At the tail of a jet-shaped toy quadcopter this part has to look like a jet exhaust, let out cold water mist, and seal the disc that makes it. It goes over the rear of an ABS tank, 28.4 mm in diameter. From the tank's rear face a round seat stands back 2.5 mm, with a 19.4 mm bore and a 21.3 mm outside; in it lies a silicone ring with the 16 mm disc, 3.0 mm thick over its sealing beads, which must be squeezed to 2.5 mm. Only the tank's rear wall, 1.1 mm thick, is round all the way: ahead of it the barrel has a flat floor 4.7 mm below the axis. At its foot the wall is cut off flat 13.2 mm below the axis, and both wall and seat have a 2.4 mm notch there, where the disc's leads come in and water drains out. Two mounting ears stick out sideways at the tank's front, 14.2 mm ahead, with their undersides 1.2 mm below the axis. Some water will always drip, and 200,000 are needed a year.

The seal needs a fixed squeeze, so a flat web presses on the ring and stops on the rim of the seat. The beads then give way by 0.5 mm in all, whoever fits the part. It is injection-moulded in ABS and cemented to the tank, which is of the same plastic.

The mist leaves through an 11 mm hole in the web, whose edge opens by 25 degrees so that it catches less of the spray. Six ribs carry the web from the outer cone and run on along it. The cone narrows to 23.6 mm, 11.8 mm behind the tank, and six notches at its end divide it into petals like those of an exhaust.

The mould's core reaches in between the ribs, and its halves shut on each other at 3 degrees. The ribs' sides narrow forward by 0.5 degrees, which suits the front half. But behind the web the inner strip of each rib, up to 0.9 mm deep, is shaped by the rear half, and with the same slope would catch in it by up to 0.06 mm a side. So the sides of these strips narrow backward by 0.5 degrees, from 1.0 mm at the web. A band of 30.8 mm surrounds the barrel. Two cheeks run forward from it along the barrel and under the ears, and drips run off between them.

The part in CadQuery (millimetres):

```python
"""Nozzle. Its origin lies on the axis at the tank's rear face; z points forward and y up."""

import math
import cadquery as cq

WALL = 0.95
DRAFT = 1
CORE_DRAFT = 0.5  # bores, ribs and posts
SHUT_DRAFT = 3  # where the halves of a mould shut on each other
TANK_D = 28.4
TANK_L = 14.2
SEAT_DEEP = 2.5
EAR_T = 1.2
FLANGE_D, FLANGE_LUG_D, FLANGE_L, NOZZLE_D, NOZZLE_END_D, NOZZLE_WAIST, NOZZLE_L, OUTLET_D, PETALS = 30.8, 32.6, 3.8, 28.8, 23.6, 7, 11.8, 11, 6
CHEEK_LOW, CHEEK_END = -7.5, TANK_L + 1.2  # the cheeks' lower edge and front end


def Pin(d, z0, z1, draft=CORE_DRAFT):
    """A round boss or hole along z: diameter d at z0, narrowing toward z1."""
    length = abs(z1 - z0)
    tip = d / 2 - length * math.tan(math.radians(draft))
    return cq.Workplane(obj=cq.Solid.makeCone(d / 2, tip, length, cq.Vector(0, 0, z0), cq.Vector(0, 0, z1 - z0)))


def Pad(x0, x1, width, z0, z1, draft=DRAFT):
    """A block or pocket along z: x0 to x1 and width at z0, narrowing toward z1."""
    plane = cq.Plane(((x0 + x1) / 2, 0, z0), (1, 0, 0), (0, 0, z1 - z0))
    return cq.Workplane(plane).rect(abs(x1 - x0), width).extrude(abs(z1 - z0), taper=draft)


def ring(*points):
    """A profile of (radius, z) points, turned about the axis."""
    return cq.Workplane("XZ").polyline(points).close().revolve(360, (0, 0, 0), (0, 1, 0))


def around(body, start=0):
    """One copy of the body for each petal, from the start angle on."""
    copies = [body.rotate((0, 0, 0), (0, 0, 1), start + i * 360 / PETALS) for i in range(PETALS)]
    whole = copies[0]
    for copy in copies[1:]:
        whole = whole.union(copy)
    return whole


THROAT_R = NOZZLE_END_D / 2 - WALL
WEB_R = THROAT_R - 0.1 - (NOZZLE_L - 0.6 - SEAT_DEEP) * math.tan(math.radians(SHUT_DRAFT))  # the mould shuts from its rim to the throat

bore, waist, front, rear = TANK_D / 2 + 0.05, NOZZLE_D / 2 - 0.5, FLANGE_L - SEAT_DEEP, -SEAT_DEEP - 0.6
nozzle = ring(
    (bore + 0.3, front), (bore, front - 0.3), (bore - 0.03, 0.4 - SEAT_DEEP), (NOZZLE_D / 2 - 1, 0.4 - SEAT_DEEP), (waist - 1, -NOZZLE_WAIST), (THROAT_R - 0.05, 0.6 - NOZZLE_L),
    (THROAT_R, -NOZZLE_L), (NOZZLE_END_D / 2, -NOZZLE_L), (waist, -NOZZLE_WAIST), (waist + 0.3, -NOZZLE_WAIST), (NOZZLE_D / 2, rear), (FLANGE_D / 2 - 0.15, rear), (FLANGE_D / 2, front),
)
nozzle = nozzle.union(Pin(2 * WEB_R, -SEAT_DEEP, -SEAT_DEEP - WALL, 5))  # presses the disc's ring, and stops on the seat
nozzle = nozzle.cut(Pin(OUTLET_D, -SEAT_DEEP, -SEAT_DEEP - WALL, -25))

# ribs carry the web, and run out along the cone
ribs = around(Pad(0, waist, WALL + 0.2, 0.5 - NOZZLE_L, -SEAT_DEEP, CORE_DRAFT))
ribs = ribs.cut(Pin(2 * WEB_R, -SEAT_DEEP, -NOZZLE_L, -SHUT_DRAFT))
# the mould's rear half shapes their inner strips, which so narrow backward
ribs = ribs.union(around(Pad(0, waist, WALL + 0.05, -SEAT_DEEP, 0.5 - NOZZLE_L, CORE_DRAFT)))
ribs = ribs.intersect(ring(
    (WEB_R - 0.8, -SEAT_DEEP), (WEB_R - 0.7, -NOZZLE_WAIST), (THROAT_R - 0.15, 0.5 - NOZZLE_L), (THROAT_R + 0.6, 0.5 - NOZZLE_L), (waist - 0.5, -NOZZLE_WAIST), (waist - 0.1, -SEAT_DEEP),
))
nozzle = nozzle.union(ribs)

nozzle = nozzle.union(around(Pad(FLANGE_D / 2 - 0.8, FLANGE_LUG_D / 2, 5.5, front, -SEAT_DEEP, 3)))
# seams across the band
nozzle = nozzle.cut(around(Pad(waist + 0.1, NOZZLE_D, 0.9, -NOZZLE_WAIST, rear, DRAFT), 180 / PETALS))

# two cheeks clasp the barrel, and reach under the mounting ears; spilt water runs off between them
cheeks = ring((bore, front - 0.3), (FLANGE_D / 2 + 0.1, front - 0.3), (FLANGE_D / 2 - 0.05, CHEEK_END), (bore + 0.15, CHEEK_END))
cheeks = cheeks.intersect(
    Pad(-FLANGE_D, FLANGE_D, -EAR_T - CHEEK_LOW, front - 0.3, CHEEK_END, CORE_DRAFT).translate((0, (CHEEK_LOW - EAR_T) / 2, 0))
)
nozzle = nozzle.union(cheeks)

# a notch parts two petals
notch = (
    cq.Workplane("YZ")
    .polyline([(-2.4, -NOZZLE_L), (2.4, -NOZZLE_L), (0.6, 2.6 - NOZZLE_L), (-0.6, 2.6 - NOZZLE_L)])
    .close()
    .extrude(NOZZLE_D)
)
for turn in range(0, 360, 360 // PETALS):
    nozzle = nozzle.cut(notch.rotate((0, 0, 0), (0, 0, 1), turn + 180 // PETALS))

result = nozzle
```
